- Hang a right-angle gearmotor of 3.4 kg under the moving carriage of a rack lift, with its belt pulley between motor and carriage.
- Datum: the output shaft's axis, at the reducer's face. The shaft points up.
- Reducer face: 50 mm pilot, 3 mm high, and four M5 threads on a 70 mm circle.
- Carriage: a 15 mm steel plate, its underside 58 mm above the face. It can be drilled to suit. It reaches 53 mm to the left of the axis, 44 mm behind and 50 mm ahead.
- Pulley: 57 mm across its flanges, from 10 to 33 mm above the face. The belts leave it forward and to the right, so those sides stay open.
- Belt force: up to 800 N sideways, 21.5 mm above the face.
- 200 a year.

The belts leave forward and to the right, so the bracket can hang from one wall only, on the left. It is an L: an 8 mm plate under the pulley and a 16 mm wall up to the carriage.

The wall starts 35 mm from the axis, 6.5 mm clear of the pulley's flange, and ends at 51 mm, still under the carriage. The belt force bends it by 800 x 36.5 = 29 N m, which over 80 x 16 mm is 9 MPa. Stiffness and thread room set its thickness, not strength. Three M6 threads, 13 mm deep, take screws from above.

The reducer's screws are countersunk into the plate, so no heads stand up into the belts, which pass 4 mm above it. The 50 mm pilot hole has a lead-in on the reducer's side.

At 200 a year it is milled from a block of 6061 in two set-ups. That keeps the motor face and the carriage face parallel without welding and straightening.

The part in FreeCAD (millimetres):

```python
"""Lift bracket. Hangs the lift gearmotor under the belt; z = 0 is the reducer's face."""

import math
import FreeCAD as App
import Part
from FreeCAD import Vector

CLEAR = {3: 3.4, 4: 4.5, 5: 5.5, 6: 6.6, 8: 9}  # clearance holes, ISO 273
PITCH = {3: 0.5, 4: 0.7, 5: 0.8, 6: 1, 8: 1.25}  # coarse threads, ISO 261
SINK = 2.24  # countersunk head over thread diameter, ISO 10642
LEAD_IN = 0.5
ANGLE_PILOT = 50
ANGLE_PCD = 70
CARRIAGE_Z = 195
LIFT_FACE_Z, LIFT_BRACKET_W, LIFT_BRACKET_T, LIFT_BRACKET_WALL, LIFT_BRACKET_SCREWS = 137, 80, 8, (35, 51), (-28, 0, 28)
LIFT_BRACKET_TAP, LIFT_BRACKET_DRILL = 13, 17


def cos(angle):
    return math.cos(math.radians(angle))


def sin(angle):
    return math.sin(math.radians(angle))


def polar(r, angle, centre=(0, 0)):
    return centre[0] + r * cos(angle), centre[1] + r * sin(angle)


def circle(d, count, start=0, centre=(0, 0)):
    """The places on a bolt circle."""
    return [polar(d / 2, start + 360 * k / count, centre) for k in range(count)]


def face(points):
    return Part.Face(Part.makePolygon(points + points[:1]))


def section(points):
    """A half section (radius, z) to revolve about z."""
    return face([Vector(r, 0, z) for r, z in points])


def drill(shape, places, d):
    """Holes through the base plate."""
    return shape.cut([Part.makeCylinder(d / 2, LIFT_BRACKET_T + 2, Vector(x, y, -1)) for x, y in places])


def tap(shape, places, m, thread, depth, z):
    """Blind tapped holes: the thread, then the core hole with its point."""
    core = (m - PITCH[m]) / 2
    profile = section([(0, 0), (0, -depth - 0.6 * core), (core, -depth), (core, -thread), (m / 2, -thread), (m / 2, 0)])
    hole = profile.revolve(Vector(0, 0, 0), Vector(0, 0, 1), 360)
    return shape.cut([hole.translated(Vector(x, y, z)) for x, y in places])


def countersink(shape, places, m, z):
    r = SINK * m / 2
    heads = [Part.makeCone(r, 0, r, Vector(x, y, z), Vector(0, 0, -1)) for x, y in places]
    return drill(shape, places, CLEAR[m]).cut(heads)


def lead_in(shape, places, d):
    """Chamfers the mouths of bores in the underside."""
    return shape.cut([Part.makeCone(d / 2 + LEAD_IN, d / 2 - LEAD_IN, 2 * LEAD_IN, Vector(x, y, 0)) for x, y in places])


LIFT_BRACKET_H = CARRIAGE_Z - LIFT_FACE_Z

inner, outer = LIFT_BRACKET_WALL
outline = [(-LIFT_BRACKET_W / 2, 0), (outer, 0), (outer, LIFT_BRACKET_H), (inner, LIFT_BRACKET_H), (inner, LIFT_BRACKET_T), (-LIFT_BRACKET_W / 2, LIFT_BRACKET_T)]
part = face([Vector(-LIFT_BRACKET_W / 2, y, z) for y, z in outline]).extrude(Vector(LIFT_BRACKET_W, 0, 0))
part = drill(part, [(0, 0)], ANGLE_PILOT)
part = lead_in(part, [(0, 0)], ANGLE_PILOT)
part = countersink(part, circle(ANGLE_PCD, 4, 45), 5, LIFT_BRACKET_T)
part = tap(part, [(x, sum(LIFT_BRACKET_WALL) / 2) for x in LIFT_BRACKET_SCREWS], 6, LIFT_BRACKET_TAP, LIFT_BRACKET_DRILL, LIFT_BRACKET_H)

result = part.removeSplitter()
Part.show(result)
```
